Design the beam that carries a two-rotor pod at the end of a drone's folding arm. This version serves the two upright pods, so 200 a year are needed.

Take x outward from the rotor axis. At the inner end a sleeve with a 60.2 mm bore grips the beam from x = -733 to -655, with a 5 mm locating screw at x = -700, on top. Two pod halves with a 60 mm bore clamp it from x = -80 to 56, located by one 5 mm screw at x = 45, on top. A lamp plugs into the outer end and will be turned to suit.

Four 10 mm power leads and three thin ones run inside. At x = -227 all but the lamp's lead leave upward and downward, each way through a bush 24.9 mm across.

The pod lifts with 1,126 N at x = 0 and twists with 92 N m about the upright rotor axis. Use is outdoors.

A round tube suits both clamps and leaves room for the leads. I take 60 x 2 mm drawn 7075, sawn to 789 mm so that it fills the sleeve and ends flush with the pod. It weighs 0.8 kg. Bare 7075 pits outdoors, so the tube is anodised after drilling.

Bending is worst where the tube leaves the sleeve: 1,126 × 0.655 = 738 N m. With the 92 N m sideways that makes 743 N m on a section modulus of 5,114 mm³, or 145 MPa. Yield is about 500.

The two 25 mm cable ports take away the top and bottom of the section, just where it works hardest. The upward moment there is only 256 N m; with the 92 N m sideways the nominal stress is about 105 MPa.

The 5.2 mm locating holes go through both walls at each end, so the tube fits either way up. All holes are drilled in one jig, which keeps the pod upright relative to the fold.

CAD program (FreeCAD, mm):

```python
"""Outer tube."""

import FreeCAD as App
import Part
from FreeCAD import Vector

FOLD_R, POD_R = 745, 1500
TUBE_D = 60
OUTER_WALL = 2
SHOULDER_OUT = 22
LOCATE_OUT = 55
LOCATE_HOLE = 5.2
POD_TO = 56
POD_LOCATE_X = 45
PORT_X, PORT_D = -227, 25            # cable ports, through the top and bottom walls


def tube(d, wall, x0, x1, holes=()):
    """A tube along x. holes: x, diameter, angle about x from the top, and whether both walls are drilled."""
    piece = Part.makeCylinder(d / 2, x1 - x0).cut(Part.makeCylinder(d / 2 - wall, x1 - x0))
    # z to x, x to y: the seam lies at the side, clear of the holes
    piece.Placement = App.Placement(Vector(x0, 0, 0), App.Rotation(Vector(1, 1, 1), 120))
    for x, size, angle, both in holes:
        drill = Part.makeCylinder(size / 2, 2 * d, Vector(0, 0, -d if both else 0))
        drill.rotate(Vector(0, 0, 0), Vector(1, 0, 0), angle)
        drill.translate(Vector(x, 0, 0))
        piece = piece.cut(drill)
    return piece


def outer_tube(cant):
    """x from the rotor axis. Rolled over, a canted tube serves the pod that leans the other way."""
    locate = FOLD_R + LOCATE_OUT - POD_R
    holes = [(locate, LOCATE_HOLE, -cant, False), (locate, LOCATE_HOLE, 180 + cant, False), (PORT_X, PORT_D, 0, True), (POD_LOCATE_X, LOCATE_HOLE, 0, True)]
    return TUBE_D, OUTER_WALL, FOLD_R + SHOULDER_OUT - POD_R, POD_TO, holes


result = tube(*outer_tube(0))
Part.show(result)
```
